A hollow wrench shaft, Ø17.01 outside and Ø9 inside, must not slide up out of its root bearing when a jammed socket pulls on it with 1 kN. The shaft carries 217 Nm at this place, so its section may not be reduced. Taking the bearing's lower face as datum, the inner ring is 22.8 mm across and turns with the shaft, the fixed outer ring starts at 23.2 mm, and a coupling begins 6 mm below. The place is dry and enclosed. A single piece a year is enough, fitted from below.

With the shaft's section protected, a clip groove or a cross pin is ruled out, and the retainer has to hold by friction. A plain ring turned from 303 stainless is pressed on.

The bore is 16.98 mm, 0.03 mm under the shaft. For an outside of 22 mm that gives about 60 MPa of contact pressure. With a friction of 0.12 over some 246 mm² it holds about 1.8 kN, against the 1 kN pull. The hoop stress at the bore comes to about 240 MPa, and together with the contact pressure the equivalent stress, by maximum shear, to 240 + 60, about 300 MPa. That is past the yield of annealed 303, some 240 MPa, so the bore gives slightly and a tighter fit would gain little. Yielding starts at 240 × (1 − 17²/22²) / 2, about 48 MPa of contact pressure, which already holds 1.4 kN. The true grip so lies between 1.4 and 1.8 kN, still above the pull.

At 22 mm the ring bears on the bearing's inner ring and stays clear of the fixed one. It is 5 mm wide and leaves 1 mm to the coupling. The bore has a 0.4 mm lead-in at the end that goes on first.

The model, in FreeCAD:

```python
"""Shaft collar. Pressed on under the root bearing, so that the shaft carries its torque past no groove.
Z = 0 is the collar's lower face; its upper face, at z = 5, meets the bearing's lower face."""

import FreeCAD as App
import Part
from FreeCAD import Vector

B6003 = (17, 35, 10)
TIGHT = 0.02  # comes off the bore, which is pressed onto the shaft
LEAD_IN = 0.4
SHAFT_COLLAR = (22, 5)


def section(points):
    """Half a turned section from (radius, height) corners."""
    corners = [Vector(r, 0, z) for r, z in points]
    return Part.Face(Part.makePolygon(corners + corners[:1]))


def turn(points):
    return section(points).revolve(Vector(0, 0, 0), Vector(0, 0, 1), 360)


bore, (d, width) = (B6003[0] - TIGHT) / 2, SHAFT_COLLAR
chamfer = 0.3
result = turn([
    (bore, 0),
    (d / 2 - chamfer, 0),
    (d / 2, chamfer),
    (d / 2, width - chamfer),
    (d / 2 - chamfer, width),
    (bore + LEAD_IN, width),
    (bore, width - LEAD_IN),
])

Part.show(result)
```
